Barrel of a 10 bar valve drive. Datum: cylinder axis, crossed by the vertical pinion.

- Two opposed pistons, Ø74.4, O-rings Ø75.9 when free, bore Ø75.
- End caps 69 mm out, each with four M6 × 50 screws at ±26.5 sideways, ±43.5 high, through 8 mm; springs behind them are compressed 36 mm with the valve shut, 54.8 mm with it open. Caps take air at 30 right, 30 down.
- Pinion: foot Ø33.6, from below; bearing Ø20 × 6.9 from 37.6 up; O-ring 13 × 2 on Ø13.2 at 47.5; Ø24 washers seated at 37.5 and 49.5.
- Cam, radius 20.5, at 25 to 36; M8 stop screws from the left at 31 high, ±16 along the axis.
- Valve face at −50: ISO 5211 F05, spigot Ø34.9 × 2.5. Switch-box face at +50: M5 on 80 × 30. Right side: NAMUR pad, G1/4.

6,000 a year.

One section serves the whole length, so the barrel is sawn from a 6063 extrusion, which is free of casting pores. The bore is honed and the part hard anodised against the sliding seals.

The wall beside the bore is 4.4 mm, and 3.7 mm where the stop screws' spot faces cut into it. There 10 bar causes only about 10 MPa. Above and below there is 12.5 mm of metal, room for the pinion's seats. A ledge on the right gives the air pad a flat face. From there one port opens into the middle, and the other feeds a 4 mm channel along the barrel to both caps.

The bore's 20° mouths open to 76.8 mm, wider than the free O-rings. The pinion's upper seal has a lead-in too, under its 16.4 mm land. The cap threads are 44 mm deep: the screws reach in 42 mm, so with the valve shut 6 mm still holds after the springs have pushed a cap out by 36 mm. With the valve open, or stuck open, they push 54.8 mm: the screws let go with 12.8 mm still to come, and the cap flies off. Caps may be undone only with the air off and the valve shut, and a label on the barrel must say so.

The model, in CadQuery:

```python
"""Housing."""

import math
import cadquery as cq

EDGE_BREAK = 0.4  # on the outer edges of the sawn ends
F05_CIRCLE = 50
F05_RECESS = 35
F05_DEPTH = 3
LENGTH, HEIGHT, TOP_W, SIDE_X, SIDE_R = 138, 100, 63, 43.3, 50
CYLINDER_D, LEAD_L, LEAD_ANGLE = 75, 2.5, 20  # the bore, and its lead-in for the piston seals
LEDGE_X, LEDGE_TOP, LEDGE_BOTTOM, LEDGE_FOOT = 53, 2, -43, 40.5
SCREW_X, SCREW_Z = 26.5, 43.5
SCREW_TAP = 44
PORT_Z, PORT_PITCH, PORT_D, PORT_TAP, PORT_DRILL, PORT_DEPTH = -20, 24, 13.16, 12.5, 11.8, 14.6  # NAMUR pad, G1/4
PAD_HOLES = [(-12, 16), (0, 16), (0, -16), (12, -16)]  # NAMUR pad, M5: two for the valve's screws, two for its coding pin
TOP_HOLES = (30, 80)  # VDI/VDE 3845 accessory face, M5
M5_TAP, F05_TAP = 8, 10.5  # thread depths
CHANNEL, CHANNEL_D, LINK_D, LINK_ANGLE, INLET_D = 30, 4, 3, 31, 5  # air ways
STOP_Y, STOP_Z, STOP_SEAT, STOP_SPOT = 16, 31, 34.5, 17
FOOT_BORE, HEAD_BORE, SLEEVE_D, SLEEVE_L = 34, 16.4, 20, 7  # the pinion's seats
HEAD_LEAD, HEAD_LEAD_ANGLE = 1.7, 15  # ISO 3601-2 lead-in for the pinion's upper O-ring, wider at its mouth than the ring
THRUST_SPOT, THRUST_DEPTH, CAM_ROOM = 25, 0.5, 43  # seats of the thrust washers, and the recess that the cam turns in
SEAL_SEAT = 1.5
SIDE_SEAT_D = 11
F05 = [(F05_CIRCLE / 2 * math.cos(math.radians(a)), F05_CIRCLE / 2 * math.sin(math.radians(a))) for a in (45, 135, 225, 315)]
CAP_SCREWS = [(i * SCREW_X, j * SCREW_Z) for i, j in ((-1, -1), (1, -1), (1, 1), (-1, 1))]


def tan(degrees):
    return math.tan(math.radians(degrees))


def outline(points):
    """A closed face through (u, v) or (u, v, corner radius)."""
    corners = [p[:2] for p in points]
    sketch = cq.Sketch().polygon(corners + corners[:1])
    for u, v, radius in (p for p in points if len(p) == 3):
        sketch = sketch.reset().vertices(cq.selectors.NearestToPointSelector((u, v, 0))).fillet(radius)
    return sketch.reset()


def turned(points):
    """The (r, z) outline revolved about z."""
    return cq.Workplane("XZ").polyline(points).close().revolve(360, (0, 0, 0), (0, 1, 0))


def drilled(d, depth):
    """A hole from z = 0 down, with the drill's point."""
    return turned([(0, 0), (d / 2, 0), (d / 2, -depth), (0, -depth - d / 2 / tan(59))])


def tapped(d, pitch, depth):
    """A blind thread from z = 0 down, with its tap drill and countersink."""
    core, end = (d - pitch) / 2, depth + 2 * pitch
    return turned([(0, 0), (d / 2 + 0.25, 0), (d / 2, -0.25), (d / 2, -depth), (core, -depth), (core, -end), (0, -end - core / tan(59))])


def placed(tool, places):
    """The tool at each point of a workplane, its z along the normal."""
    return places.eachpoint(lambda loc: tool.val().moved(loc), True)


def side_x(z):
    """Where the housing's sloping side lies at height z."""
    return SIDE_X - (SIDE_X - TOP_W / 2) * abs(z) / (HEIGHT / 2)


def housing_section():
    top, groove = HEIGHT / 2, HEIGHT / 2 - 7
    return outline([(TOP_W / 2, -top, 0.6), (LEDGE_FOOT, LEDGE_BOTTOM, 1), (LEDGE_X, LEDGE_BOTTOM, 1), (LEDGE_X, LEDGE_TOP, 1), (side_x(3), 3, 1), (TOP_W / 2, top, 0.6), (-TOP_W / 2, top, 0.6),
                    (-side_x(groove + 1.2), groove + 1.2), (1.2 - side_x(groove), groove, 0.6), (-side_x(groove - 1.2), groove - 1.2), (-SIDE_X, 0, SIDE_R), (-TOP_W / 2, -top, 0.6)])


def link_hole():
    """Start and way of the drilling from port B down to the channel."""
    way = cq.Vector(-1, 0, -tan(LINK_ANGLE)).normalized()
    return cq.Vector(CHANNEL, PORT_PITCH / 2, -CHANNEL) - way * 12, way


top, end, bore = HEIGHT / 2, LENGTH / 2, CYLINDER_D / 2
mouth, ceiling, shoulder = bore + LEAD_L * tan(LEAD_ANGLE), bore - THRUST_DEPTH, bore + SLEEVE_L

housing = (
    cq.Workplane("XZ", origin=(0, end, 0))
    .placeSketch(housing_section())
    .extrude(LENGTH)
    .faces("|Y")
    .edges()
    .chamfer(EDGE_BREAK)
)
housing = housing.cut(cq.Workplane("XZ", origin=(0, end, 0)).moveTo(CHANNEL, -CHANNEL).circle(CHANNEL_D / 2).extrude(LENGTH))
housing = housing.cut(
    turned([(0, -end), (mouth, -end), (bore, LEAD_L - end), (bore, end - LEAD_L), (mouth, end), (0, end)])
    .rotate((0, 0, 0), (1, 0, 0), 90)
)
housing = housing.cut(
    turned([(0, -top), (F05_RECESS / 2, -top), (F05_RECESS / 2, F05_DEPTH - top), (FOOT_BORE / 2, F05_DEPTH - top + 0.87), (FOOT_BORE / 2, 0), (CAM_ROOM / 2, 0), (CAM_ROOM / 2, ceiling),
            (THRUST_SPOT / 2, ceiling), (THRUST_SPOT / 2, bore), (SLEEVE_D / 2, bore), (SLEEVE_D / 2, shoulder), (HEAD_BORE / 2 + HEAD_LEAD * tan(HEAD_LEAD_ANGLE), shoulder),
            (HEAD_BORE / 2, shoulder + HEAD_LEAD), (HEAD_BORE / 2, top - THRUST_DEPTH), (THRUST_SPOT / 2, top - THRUST_DEPTH), (THRUST_SPOT / 2, top), (0, top)])
)

for side in (-1, 1):
    cap_face = cq.Workplane(cq.Plane((0, side * end, 0), (1, 0, 0), (0, side, 0)))
    cap_screws = [(x, z) for x, z in CAP_SCREWS]
    housing = housing.cut(placed(tapped(6, 1, SCREW_TAP), cap_face.pushPoints(cap_screws)))

top_face = cq.Workplane("XY", origin=(0, 0, top))
housing = housing.cut(placed(tapped(5, 0.8, M5_TAP), top_face.rarray(*TOP_HOLES, 2, 2)))

foot_face = cq.Workplane(cq.Plane((0, 0, -top), (1, 0, 0), (0, 0, -1)))
housing = housing.cut(placed(tapped(6, 1, F05_TAP), foot_face.pushPoints(F05)))

pad = cq.Workplane("YZ", origin=(LEDGE_X, 0, PORT_Z))
ports = [(-PORT_PITCH / 2, 0), (PORT_PITCH / 2, 0)]
port_thread = turned([(0, 0), (PORT_D / 2 + 0.25, 0), (PORT_D / 2, -0.25), (PORT_D / 2, -PORT_TAP), (0, -PORT_TAP)])
housing = (
    housing.cut(placed(tapped(5, 0.8, M5_TAP), pad.pushPoints(PAD_HOLES)))
    .cut(placed(drilled(PORT_DRILL, PORT_DEPTH), pad.pushPoints(ports)))
    .cut(placed(port_thread, pad.pushPoints(ports)))
    .cut(placed(drilled(INLET_D, 25), pad.pushPoints(ports[:1])))
)

start, way = link_hole()
housing = housing.cut(placed(drilled(LINK_D, 12), cq.Workplane(cq.Plane(start, (0, 1, 0), way * -1))))

stop_face = cq.Workplane(cq.Plane((-STOP_SEAT, 0, STOP_Z), (0, 1, 0), (-1, 0, 0)))
stop_hole = turned([(0, 8), (STOP_SPOT / 2, 8), (STOP_SPOT / 2, 0), (SIDE_SEAT_D / 2, 0), (SIDE_SEAT_D / 2, -SEAL_SEAT), (4, -SEAL_SEAT), (4, -24), (0, -24)])
housing = housing.cut(placed(stop_hole, stop_face.pushPoints([(-STOP_Y, 0), (STOP_Y, 0)])))

result = housing
```
